Twelve times in each robot arm, a wiring bundle has to be tied down where it starts or ends a moving stretch. That makes 18,000 of these a year.

Each place offers one M5 thread in a flat face, for a cap screw with a head 8.5 mm across and 5 mm high. The bundle is up to 20 mm thick. It runs parallel to the face, with its centre about 20 mm above the face and nearly over the screw. Cable ties are up to 5 mm wide and 1.5 mm thick.

The moving cable tugs with up to 30 N. Some places see condensation and drips. Ties must not chafe, and the bundle must not rest on the screw's head.

One screw and one bundle call for an angle: a foot under the screw and an upright beside the bundle. At 18,000 a year it should be one blank and one bend, so it is laser-cut from 1.5 mm DC01 and bent on a 1.5 mm inside radius. Tumbling takes the edges off, which protects the ties, and zinc handles the drips.

The upright stands 14 mm from the screw's axis, so a 20 mm bundle over the screw has 4 mm beside it. It is 34 mm high, with two tie slots of 6 × 2.5 mm at 12 and 28 mm. Their middle is the bundle's height, 20 mm. The bundle then clears the screw's head by 20 − 10 − 6.5 = 3.5 mm.

At 18 mm width, 30 N at 20 mm height gives 600 N mm / 6.75 mm³ = 89 MPa at the bend, which mild sheet carries.

CAD program (CadQuery, mm):

```python
"""Cable bracket."""

import cadquery as cq

CLEAR = {3: 3.4, 4: 4.5, 5: 5.5, 6: 6.6, 8: 9, 10: 11, 16: 18}

THIN = 1.5  # sheet of the cable brackets; all sheet is bent on a radius of its thickness
BRACKET_W, BRACKET_FOOT, BRACKET_X, BRACKET_H, BRACKET_SLOTS = 18, 8, 14, 34, (12, 28)
TIE_SLOT = (6, 2.5, 1)  # width, height, corner radius

x, t = BRACKET_X, THIN
slot_w, slot_h, slot_r = TIE_SLOT

bracket = (
    cq.Workplane("XZ")
    .moveTo(-BRACKET_FOOT, 0)
    .lineTo(x - t, 0)
    .tangentArcPoint((x + t, 2 * t), relative=False)
    .lineTo(x + t, BRACKET_H)
    .lineTo(x, BRACKET_H)
    .lineTo(x, 2 * t)
    .tangentArcPoint((x - t, t), relative=False)
    .lineTo(-BRACKET_FOOT, t)
    .close()
    .extrude(BRACKET_W / 2, both=True)
)

screw_hole = cq.Workplane("XY").circle(CLEAR[5] / 2).extrude(t)

tie_slots = (
    cq.Workplane("YZ", origin=(x, 0, 0))
    .pushPoints([(0, z) for z in BRACKET_SLOTS])
    .rect(slot_w, slot_h)
    .extrude(t)
    .edges("|X")
    .fillet(slot_r)
)

result = bracket.cut(screw_hole).cut(tie_slots)
```
